A toy robot's head is two shells, front and rear, which meet in the plane of its ears. Each ear is a separate piece in another colour, and closes a round hole that both shells share.

Requirements, with distances outward from the head's centre plane:

- The hole is 27.3 mm across. Its inner rim is a flat face at 35.5 mm.
- Behind it, ribs in both shells face outward at 33.7 mm. They start 10 mm from the shells' seam.
- The head's collar round the hole ends at 41.1 mm.
- The ear is laid into the front shell and is held once the rear one closes, with no further work.
- A child can neither pull it out nor push it in.
- A raised hand of the robot passes close by, so nothing stands beyond 46 mm.
- No sharp edges. 400,000 a year.

Colour is the reason for a separate piece, so I mould it in black ABS and leave it unpainted. The closing shells can do all the holding.

The cap is a domed cup, 27.0 mm across in its 27.3 mm hole. Round its open end runs a flange 29.6 mm across and 1.3 mm thick. The flange lies in the 1.8 mm between the hole's inner face and the ribs: it overlaps the face by about 1.1 mm all round against a pull, and the ribs stop a push. Being round, the cap goes in at any angle and fits both sides of the head.

The dome rises to 44.7 mm, proud of the collar and inside the limit. The wall is 1.4 mm, hollow behind, so the face doesn't sink. Radii of 0.8 mm under the dome and 0.5 mm at the flange's root ease the inside corners. The gate is on the flange, where the head hides it.

The part in FreeCAD (millimetres):

```python
"""Ear cap."""

import math

import FreeCAD as App
import Part
from FreeCAD import Vector

INSIDE_R, ROOT_R = 0.8, 0.5  # inside corners under the dome, and at the root of the flange
EAR_R = 13.5
EAR_SEAT_X = 35.5
EAR_RIM_X = 41.8
EAR_TIP_X = 44.7
EAR_FLANGE_R = 14.8


def unit(v):
    """The vector's direction, at length 1."""
    return v * (1 / v.Length)


def arc(centre, start, end):
    """The shorter arc about a centre."""
    middle = centre + unit((start - centre) + (end - centre)) * (start - centre).Length
    return Part.Arc(start, middle, end).toShape()


def dome_centre(top, rim):
    """Centre, on the z axis, of the sphere through the top and the rim."""
    drop = top.z - rim.z
    return Vector(0, 0, top.z - (rim.x ** 2 + drop ** 2) / (2 * drop))


def make_ear_cap():
    """A domed cup along z, which runs out from the middle of the head."""
    back, seat, wall = EAR_SEAT_X - 1.55, EAR_SEAT_X - 0.25, 1.4
    rim = Vector(EAR_R - 1.6, 0, EAR_RIM_X)
    shoulder = Vector(EAR_R - 0.1, 0, EAR_RIM_X - 0.6)
    root = Vector(EAR_R, 0, seat)
    flange = Vector(EAR_FLANGE_R, 0, seat)
    mouth = Vector(EAR_R - wall, 0, back)
    corner = Vector(EAR_R - wall - 0.1, 0, EAR_RIM_X - wall)
    inner_top = Vector(0, 0, EAR_TIP_X - wall)
    tip = Vector(0, 0, EAR_TIP_X)
    inner_centre = dome_centre(inner_top, corner)
    outer_centre = dome_centre(tip, rim)

    # Radii under the dome and at the root of the flange
    inner_r = inner_top.z - inner_centre.z
    along = unit(corner - mouth)
    inward = Vector(-along.z, 0, along.x)
    start = mouth + inward * INSIDE_R
    offset = start - inner_centre
    b = offset.dot(along)
    t = -b + math.sqrt(b ** 2 - offset.dot(offset) + (inner_r - INSIDE_R) ** 2)
    inside_centre = start + along * t
    inside_wall = mouth + along * t
    inside_dome = inner_centre + unit(inside_centre - inner_centre) * inner_r

    up, out = unit(shoulder - root), unit(flange - root)
    half = up.getAngle(out) / 2
    root_centre = root + unit(up + out) * (ROOT_R / math.sin(half))
    root_wall = root + up * (ROOT_R / math.tan(half))
    root_seat = root + out * (ROOT_R / math.tan(half))

    outside = Part.makePolygon([rim, Vector(EAR_R - 0.7, 0, EAR_RIM_X), shoulder, root_wall])
    flange_line = Part.makePolygon([root_seat, flange, Vector(EAR_FLANGE_R, 0, back), mouth, inside_wall])
    edges = outside.Edges + [arc(root_centre, root_wall, root_seat)] + flange_line.Edges + [
        arc(inside_centre, inside_wall, inside_dome),
        arc(inner_centre, inside_dome, inner_top),
        Part.LineSegment(inner_top, tip).toShape(),
        arc(outer_centre, tip, rim),
    ]
    profile = Part.Face(Part.Wire(edges))
    return profile.revolve(Vector(0, 0, 0), Vector(0, 0, 1), 360)


result = make_ear_cap()
Part.show(result)
```
